We need the piece that joins a robot arm's base to its stand. Datum: the face under the base, on the arm's axis, with 0° to the right.

- **Base:** foot 142 mm across with a 110 H8 bore, 4 deep. Six M6 bolts on a 128 circle, from 0° in steps of 60°, reach 13 mm below the foot. A 5 × 12 dowel at 30° on that circle stands 5 mm up.
- **Stand:** flat round top, 250 across, with four M8 threads on a 180 circle at 60°, 150°, 240° and 330°.
- **Inside the base:** two M4 screws go 9 mm into the part, for an earth lug at (0, −25) and a cable clamp at (−10, 16).

Peak load is 250 N·m overturning and 200 N·m about the axis. It stands indoors, gets splashed, and people lean on its rim. 400 a year.

The overturning moment pulls 2 × 250 / (4 × 0.09) = 1.4 kN on an M8 and 2 × 250 / (6 × 0.064) = 1.3 kN on an M6. Aluminium threads carry that if they are long enough, so the disc is 14 mm thick and the M6 bolts get 13 mm of thread.

It is a plain round solid, so I turn it from a sawn 6061-T6 billet, drill and tap it on a mill, and paint the rim and the top outside the base's foot, save a spot 18 mm across round each M8 hole. All else stays bare: paint would keep the earth lug off the metal, a coat of 0.06 mm is more than the spigot's play of 0.04 mm all round, and under the M8 heads it would creep and let the screws go slack. At 226 mm across it leaves 16 mm outside the M8 heads and stays within the stand's top. The M8 holes open to 11 mm at the top, so a cap head, whose face is 12.3 mm across, bears on only 24 mm². At the usual 17 kN that is 700 MPa, and 6061-T6 yields at 276. Without the mouths it would still be over 300. I therefore put a steel washer, 16 mm across and 1.6 thick, under each M8 head: it bears on 106 mm² and brings the pressure down to 160 MPa. Four washers go with each disc, and the M8 screws clamp 15.6 mm. The upper edge is rounded to 5 mm for the people who lean on it.

A spigot 109.92 across and 3 high centres the base without touching the bottom of its bore. The dowel is pressed into a 4.98 hole, 7 deep. Both M4 holes are blind and start on the spigot, which leaves about 5 mm of metal below them, so no water rises into the base.

CAD program (build123d, mm):

```python
"""Mounting disc. z = 0 is its underside, on the stand; the brief's datum, the face under the base, lies at z = 14."""

import functools
import math
from types import SimpleNamespace as Sizes
from build123d import *

LEAD_IN = 0.5  # chamfer on the spigot and the lower edge
SPIGOT_PLAY = 0.04
PRESS = 0.02  # interference of the dowel
REAM_ROOM = 0.6  # drilled hole under a machine reamer
ROUND = -1  # in an outline, ROUND * 3 is a corner of radius 3; a positive number is a chamfer
PITCH = {2: 0.4, 2.5: 0.45, 3: 0.5, 4: 0.7, 5: 0.8, 6: 1, 8: 1.25}
CLEARANCE = {2: 2.4, 2.5: 2.9, 3: 3.4, 4: 4.5, 5: 5.5, 6: 6.6, 8: 9}
DISC = Sizes(r=113, thick=14, round=5, hole_circle=90, mouth=11, hole_angles=(60, 150, 240, 330), spigot=55, spigot_height=3, earth=25)
BASE = Sizes(r=71, foot=4, height=73, top=57.5, inside=53.5, bolt_circle=64, bolts=6, bolt_seat=7, flute_end=13.5, flute_d=5, pin_angle=30, pin=5, pin_length=12, pin_out=5)
BASE_SOCKET = Sizes(angle=90, z=30, face=62, d=17, length=14, flange=30, thick=2.5, spot=31, circle=12, screws=4, screw=8)  # the cable socket in the base's back; only its angle is used here
CLAMP = Sizes(y=16, bore=2.8, liner=1, band=0.5, wide=9, reach=10, tab=14)
DISC_SCREW = 10  # M4, for the clamp and the earth lug


def tan(angle):
    return math.tan(math.radians(angle))


def polar(r, angle):
    return r * math.cos(math.radians(angle)), r * math.sin(math.radians(angle))


def spaced(count, half=False):
    return [360 * (k + half / 2) / count for k in range(count)]


def half_section(corners):
    """The half section of a round piece, from corners (r, z) or (r, z, chamfer or ROUND * radius)."""
    with BuildSketch(Plane.XZ) as section:
        Polygon(*[corner[:2] for corner in corners], align=None)
        for r, z, edge in (corner for corner in corners if len(corner) == 3):
            vertex = section.vertices().sort_by_distance((r, z, 0))[0]
            chamfer(vertex, edge) if edge > 0 else fillet(vertex, -edge)
    return section.sketch


def turned(corners):
    with BuildPart() as part:
        revolve(half_section(corners), Axis.Z)
    return part.part


def drilled_depth(d, thread):
    return thread + 2 * PITCH[d]


@functools.cache
def tapped(d, thread):
    """A blind tapped hole that runs down from z = 0, with the drill's run-out and point."""
    core, depth = (d - PITCH[d]) / 2, drilled_depth(d, thread)
    return turned([(0, 1), (d / 2, 1), (d / 2, -thread), (core, -thread), (core, -depth), (0, -depth - core * tan(20))])


def countersink(d):
    return turned([(0, 0), (d / 2, 0), (0, -d / 2)])


def thread_for(d, reach):
    """Depth of thread for a screw that goes in by reach."""
    return round(reach + 1.6 * PITCH[d], 1)


def on_circle(r, angles, z=0, down=False):
    return [Pos(*polar(r, angle), z) * Rot(180 * down, 0, 0) for angle in angles]


def pin_hole(d, depth, run_out=0.1):
    """A reamed dowel hole that runs down from z = 0; the drill goes deeper by run_out."""
    core = d / 2 - 0.1
    return turned([(0, 1), (d / 2, 1), (d / 2, -depth), (core, -depth), (core, -depth - run_out), (0, -depth - run_out - core * tan(20))])


def disc_outline():
    spigot, top = DISC.spigot - SPIGOT_PLAY, DISC.thick + DISC.spigot_height
    return [(0, 0), (DISC.r, 0, LEAD_IN), (DISC.r, DISC.thick, ROUND * DISC.round), (spigot, DISC.thick), (spigot, top, LEAD_IN), (0, top)]


DISC_THREAD, EARTH_POINT = thread_for(4, DISC_SCREW - 1), polar(DISC.earth, BASE_SOCKET.angle + 180)
CLAMP_POINT = tuple((Rot(0, 0, BASE_SOCKET.angle - 90) * Pos(-CLAMP.reach, CLAMP.y)).position)[:2]

with BuildPart() as part:
    revolve(half_section(disc_outline()), Axis.Z)
    # Holes for the stand's M8 screws; a steel washer 16 mm across carries each head over the mouth
    with Locations(on_circle(DISC.hole_circle, DISC.hole_angles, DISC.thick)):
        Hole(CLEARANCE[8] / 2)
        add(countersink(DISC.mouth), mode=Mode.SUBTRACT)
    # Threads and dowel for the base, the earth point and the harness clamp's thread
    with Locations(on_circle(BASE.bolt_circle, spaced(BASE.bolts), DISC.thick)):
        Hole(6 / 2)
    with Locations(on_circle(BASE.bolt_circle, [BASE.pin_angle], DISC.thick)):
        add(pin_hole(BASE.pin - PRESS, BASE.pin_length - BASE.pin_out, REAM_ROOM), mode=Mode.SUBTRACT)
    with Locations([(*point, DISC.thick + DISC.spigot_height) for point in (EARTH_POINT, CLAMP_POINT)]):
        add(tapped(4, DISC_THREAD), mode=Mode.SUBTRACT)

result = part.part
```
